A servo hangs in a printed housing by the stubs of its ears, which rest on ledges. Its cover is screwed to the servo and not to the housing, so something springy must push cover and housing apart and keep the stubs seated.

The gap for it is 0.8 mm, give or take 0.05 for the prints. On one side is the housing's end face, on the other the cover's skirt. Both are rings 27 × 16 mm outside and 23.3 × 12.3 mm inside. On the covers of the two joint servos, a notch 4.4 mm wide for the lead interrupts the skirt at one end; a rubber grommet fills it, flush with the skirt. The servo's case, 23 × 12 mm, passes through the middle.

We want a push of at least 50 N, so that the servo doesn't knock when the load reverses. The four cover screws are only 1.2 mm, so it should stay under about 100 N. It should also keep dust out. Room temperature, dry; twelve a year.

The ring is narrow, 1.85 mm a side, and the gap varies by an eighth from tight to loose, so a stiff washer would either rattle or overload the screws. A soft sheet tolerates both.

I take silicone of 30 Shore A, 1 mm thick. In the 0.8 mm gap it is squeezed by 20%, and by 15 to 25% over the range of the prints, so it always pushes. The ring's area is 27 × 16 − 23.3 × 12.3 = 145 mm². At about 0.5 MPa that gives some 75 N, and 55 to 95 N over the range, an estimate to be checked on the first set. Where the skirt has a notch, the soft grommet may bear less, which costs at most 6%.

That range holds for sheet of exactly 1 mm, and sheet can be 0.1 mm out. At 0.9 mm in a wide gap it would push with only some 20 N, at 1.1 mm in a tight one with some 120 N. So measure the sheet, and each gap with the cover on, no gasket in it and the cover pulled away from the housing until the stubs sit on their ledges, and use sheet that is 0.15 to 0.25 mm thicker than the gap. That keeps the squeeze between 15 and 25%.

The outline follows the two rings, with 1 mm corners outside and 0.6 mm inside, and 0.15 mm of room round the case so that it slips on without stretching. It seals against dust all the way round, at a notch against the grommet.

Cut by laser from sheet, a flat ring like this needs no die, which suits twelve a year.

The model, in FreeCAD:

```python
"""Servo gasket."""

import FreeCAD as App
import Part
from FreeCAD import Vector

CASE_L = 23
CASE_W = 12
CASE_NOSE = 6
CASE_X = CASE_L / 2 - CASE_NOSE
FIT = 0.15
BOX_L, BOX_W, BOX_R = 27, 16, 0.6
COVER_R = 1
GASKET_T = 1


def rounded_box(length, width, height, radius):
    """A box round the case's centre, with its upright edges rounded."""
    box = Part.makeBox(length, width, height, Vector(CASE_X - length / 2, -width / 2, 0))
    upright = [e for e in box.Edges if abs(e.CenterOfMass.z - height / 2) < 1e-6]
    return box.makeFillet(radius, upright)


def case_frame(height):
    """The ring of a cover's skirt and of its gasket, round the servo's case."""
    outer = rounded_box(BOX_L, BOX_W, height, COVER_R)
    inner = rounded_box(CASE_L + 2 * FIT, CASE_W + 2 * FIT, height, BOX_R)
    return outer.cut(inner)


gasket = case_frame(GASKET_T)

result = gasket
Part.show(result)
```
